The underside of a hospital camera bar needs a cover that can be wiped daily and removed for service. With the origin between the lenses on the bar's front face, it meets the upper shell 10 mm below, where the outline is 608 mm long and 152 mm deep with a back bowed by 14 mm, and a 4 mm front plate closes the bar. Four M3 spacers, 4.2 mm wide, end 42.5 mm below the origin, 195 mm to each side and 58 and 102 mm back; a mounting block of 84 x 60 mm, centred 80 mm back, comes down to 46 mm, and a socket with an M16 thread sits 66 mm to the left and 127 mm back. Under the block is screwed the bracket by which the bar hangs on a sprung arm; it is 61 mm wide and reaches from 38 to 202 mm back. 150 bars are built each year.

A shallow tray of this length suits vacuum forming: one cheap tool, and 3 mm flame-retardant ABS that ends up about 2.5 mm thick. The ends lean in by 16 degrees and the back by 5, so it leaves the tool easily, and the lower edge is rounded by 10 mm for wiping. The floor's inside lies at 42.5 mm, level with the spacers' ends. The front is trimmed open, 0.4 mm behind the front plate, and the rim stops 0.2 mm short of the seam. The router cuts an 86 x 62 mm window that clears the block by 1 mm all round, so a knock on the shell doesn't reach it there. The bracket doesn't pass this window, so for service the bar comes off the bracket first, with the arm at its top stop so that it can't spring up. The screw holes are 4 mm for M3, and the socket's is 16.4 mm. On 4.2 mm spacers the screws would pull the floor over their ends: such a spacer overlaps a 4 mm hole by only 0.1 mm all round, or 1.3 mm², and an M3 screw tightened to 0.2 N m pulls about 330 N, which makes about 250 MPa where ABS yields at about 40. So the designer of the sheet that carries the spacers is asked to change them to press-in ones of the same length with a 5.4 mm body, which bear on 10.3 mm² at 32 MPa, and to open their holes in the sheet from 4.2 to 5.4 mm.

The model, in CadQuery:

```python
"""Camera bottom shell."""

import math
import cadquery as cq

SIDES = (-1, 1)
CLEAR = {3: 3.4, 4: 4.5, 6: 6.6, 8: 9}
WALL = 2.5
DRAFT = 3
RUN_OUT = 10


def slope(degrees):
    return math.tan(math.radians(degrees))


def bow_radius(half, rise):
    return (half**2 + rise**2) / (2 * rise)


def corners(x, y, about=(0, 0)):
    return [(about[0] + sx * x, about[1] + sy * y) for sy in SIDES for sx in SIDES]


M12_MOUNT = 16
MOUNT_PLAY = 0.4
BAR_HALF, BAR_DEPTH, BAR_BOW, BAR_CORNER, BAR_SEAM, BAR_LOW, BAR_LEAN, BAR_REAR_LEAN = 304, 152, 14, 35, -10, -45, 16, 5
BAR_LOW_EDGE = 10
FASCIA_T = 4
SPINE_Y = 80
SPINE_BLOCK = (84, 60)
SPINE_BLOCK_R = 5
SHELL_SPACERS = corners(195, 22, about=(0, SPINE_Y))
BAR_PORT = (-66, 127)
SEAM = 0.4

BAR_REAR_R = bow_radius(BAR_HALF, BAR_BOW)


def bar_plan(z, inset):
    """The bar's outline at height z; ends and back lean in on the way down from the seam."""
    rise = BAR_SEAM - z
    half = BAR_HALF - rise * slope(BAR_LEAN) - inset * math.hypot(1, slope(BAR_LEAN))
    rear, front = rise * slope(BAR_REAR_LEAN) + inset, -BAR_CORNER - 5 + rise * slope(DRAFT) + inset
    radius = BAR_REAR_R - rear
    bow_y = BAR_DEPTH - BAR_REAR_R
    corner_y = bow_y + math.sqrt(radius**2 - half**2)
    outline = (
        cq.Workplane("XY", origin=(0, 0, z))
        .moveTo(-half, front)
        .lineTo(half, front)
        .lineTo(half, corner_y)
        .threePointArc((0, bow_y + radius), (-half, corner_y))
        .close()
        .val()
    )
    return outline.fillet2D(BAR_CORNER - inset, outline.Vertices())


def bar_low_form(inset):
    plans = [bar_plan(z, inset) for z in (BAR_LOW + inset, BAR_SEAM + RUN_OUT)]
    form = cq.Workplane(obj=cq.Solid.makeLoft(plans, True))
    return form.faces("<Z").edges().fillet(BAR_LOW_EDGE - inset)


# The skin of the form, trimmed to a box
trim = cq.Workplane("XY").box(640, 200 - FASCIA_T - SEAM, 100 + BAR_SEAM - SEAM / 2, centered=False).translate(
    (-320, FASCIA_T + SEAM, -100)
)
shell = bar_low_form(0).intersect(trim).cut(bar_low_form(WALL))

floor = cq.Workplane("XY", origin=(0, 0, BAR_LOW))
block_opening = (
    floor.center(0, SPINE_Y)
    .rect(SPINE_BLOCK[0] + 2, SPINE_BLOCK[1] + 2)
    .extrude(WALL)
    .edges("|Z")
    .fillet(SPINE_BLOCK_R + 1)
)
spacer_bores = floor.pushPoints(SHELL_SPACERS).circle((CLEAR[3] + 0.6) / 2).extrude(WALL)
port_bore = floor.pushPoints([BAR_PORT]).circle((M12_MOUNT + MOUNT_PLAY) / 2).extrude(WALL)

result = shell.cut(block_opening).cut(spacer_bores).cut(port_bore)
```
